Three of these close round an object in a wrist-driven gripper, and meet when nothing is held.

Datum: the end pivot; the second pivot is 24 mm from it, toward the tip.
- End pivot: in the outer link's fork, slot 6.3 mm, squeezed for drag. At 82° of fold from that link the piece must land on a tooth there: its face is parallel to the link, 2 mm inside the pivot line, from 9.9 to 14 mm behind the pivot.
- Second pivot: in the inner link's fork, slot 6.5 mm, 17 mm wide; it runs free.
- Both on 9 mm shanks.
- When shut, the end pivot lies 69.7 mm from the gripper's axis and the line of pivots leans 55.7° to it. The three tips, 120° apart, must touch there.
- Up to 77 N at the tip, square to its gripping face.
- Food contact, room temperature; 60 a year.

Two narrow forks and a useful gripping face ask for two widths in one piece: a 6 mm lever with both holes, and a paddle that tapers from 23 mm to 12 mm. Along the line of pivots the gripper's axis is 69.7 / sin 55.7° = 84 mm away. The paddle ends at 80.5 mm, and with its thickness and width the three tips meet.

The weak place is the neck, where the lever enters the paddle. There the lever is about 13 mm deep, and 77 N at 45 mm gives 3.5 N m, or about 20 MPa. I estimate peaks of 32 MPa, to be tested. A concave gusset below and 4 mm blends at the sides lead the load into the paddle.

It is printed in PLA on its back. The neck bends within the layers, and the gripping face and the lever's friction faces need no supports. A lug beside the end hole lands on the outer link's tooth at 82°.

The model, in build123d:

```python
"""Fingertip. Origin in the end hole; the paddle lies toward -x and grips toward -z."""

import math
from build123d import *

LEVER_LENGTH = 24
FOLD_STOP = 82  # of the fingertip from the line of its outer link: its lug on the tooth in the fork
PIVOT_HOLE, LEAD_IN, TONGUE_EDGE = 9.3, 0.5, 0.4
EYE_R, TONGUE = 10, 6
FORK_TOOTH = [(9.9, -2), (14, -2), (14, 4.5), (9.9, 1.5)]  # from the fork's hole; its underside is the stop
LEVER = [(0, 0, 9.5), (-39, 11, 3.3), (-52, 8.6, 3), (-46.9, -10.2, -16), (-LEVER_LENGTH, 0, 9), (-12.5, -16.5, -9)]  # a gusset under the neck runs out in the paddle's root
LEVER_LUG = [(0, FORK_TOOTH[0][1]), (12.3, FORK_TOOTH[0][1], 0.5), (11.7, -5, 2), (3, -13)]  # as it lies on the fork's tooth
PADDLE_SIDE = [(-33, 7), (-33, 14), (-45, 15, 25), (-82, 3.5), (-82, -4), (-45, 7.5, 25)]
PADDLE_PLAN = [(-35, 11.5, 4), (-48, 11.5, 30), (-80.5, 6, 4)]
PADDLE_EDGE = 1
NECK_BLEND, NECK_SPAN = 4, (8.3, 12.8)  # of the lever into the paddle's shoulders, and from z to z


def rounded(plane, corners):
    """A face through corners (u, v); a third number is that corner's radius."""
    with BuildSketch(plane) as face:
        Polygon(*[c[:2] for c in corners], align=None)
        for u, v, radius in (c for c in corners if len(c) > 2):
            fillet(face.vertices().sort_by_distance((u, v, 0))[0], radius)
    return face.sketch


def wrapped(plane, circles):
    """A face bounded by arcs (u, v, radius) and their tangents, anticlockwise; a negative radius is hollow."""
    tangents = []
    for (u0, v0, r0), (u1, v1, r1) in zip(circles, circles[1:] + circles[:1]):
        heading = math.atan2(v1 - v0, u1 - u0) + math.asin((r0 - r1) / math.hypot(u1 - u0, v1 - v0))
        out = Vector(math.sin(heading), -math.cos(heading))
        tangents.append((Vector(u0, v0) + out * r0, Vector(u1, v1) + out * r1))
    with BuildSketch(plane) as face:
        with BuildLine():
            for (a, b), (c, _) in zip(tangents, tangents[1:] + tangents[:1]):
                Line(a, b)
                if (c - b).length > 1e-6:
                    TangentArc(b, c, tangent=b - a)
        make_face()
    return face.sketch


def both_sides(half, across):
    """Corners of a symmetric outline from those of one half; across is the coordinate that changes sign."""
    return half + [tuple(-n if k == across else n for k, n in enumerate(c)) for c in reversed(half)]


def rims(part):
    """The outer edges of a part's two outermost faces along y."""
    sides = part.faces().filter_by(Axis.Y).group_by(Axis.Y)
    return [e for face in sides[0] + sides[-1] for e in face.outer_wire().edges()]


def pivot_hole(width, diameter=PIVOT_HOLE, mouths=(LEAD_IN, LEAD_IN)):
    """A hole along y, with a lead-in at each mouth."""
    r, side = diameter / 2, width / 2
    near, far = ([(0, side + 0.2), (r + mouth + 0.2, side + 0.2), (r, side - mouth)] for mouth in mouths)
    return Solid.revolve(rounded(Plane.XY, far + [(u, -v) for u, v in reversed(near)]).face(), 360, Axis.Y)


with BuildPart() as lever:
    extrude(wrapped(Plane.XZ, LEVER), amount=TONGUE / 2, both=True)
    extrude(Rot(0, FOLD_STOP, 0) * rounded(Plane.XZ, LEVER_LUG), amount=TONGUE / 2, both=True)
    chamfer(rims(lever.part), TONGUE_EDGE)
with BuildPart() as tip:
    extrude(rounded(Plane.XZ, PADDLE_SIDE), amount=2 * EYE_R, both=True)
    extrude(rounded(Plane.XY, both_sides(PADDLE_PLAN, 1)), amount=2 * EYE_R, both=True, mode=Mode.INTERSECT)
    broad = [face for face in tip.faces() if abs(face.normal_at().Z) > 0.5]
    fillet([e for face in broad for e in face.edges() if e.bounding_box().size.Y < 2 * EYE_R], PADDLE_EDGE)
    add(lever.part)
    shoulder, side = PADDLE_PLAN[0][0], TONGUE / 2
    neck = [(shoulder - 1, side + NECK_BLEND + 0.2), (shoulder, side + NECK_BLEND + 0.2), (shoulder, side, NECK_BLEND), (shoulder + NECK_BLEND + 0.2, side)]
    extrude(rounded(Plane.XY.offset(NECK_SPAN[0]), both_sides(neck, 1)), amount=NECK_SPAN[1] - NECK_SPAN[0], dir=(0, 0, 1))
    add([pivot_hole(TONGUE), Pos(-LEVER_LENGTH, 0, 0) * pivot_hole(TONGUE)], mode=Mode.SUBTRACT)

result = tip.part
```
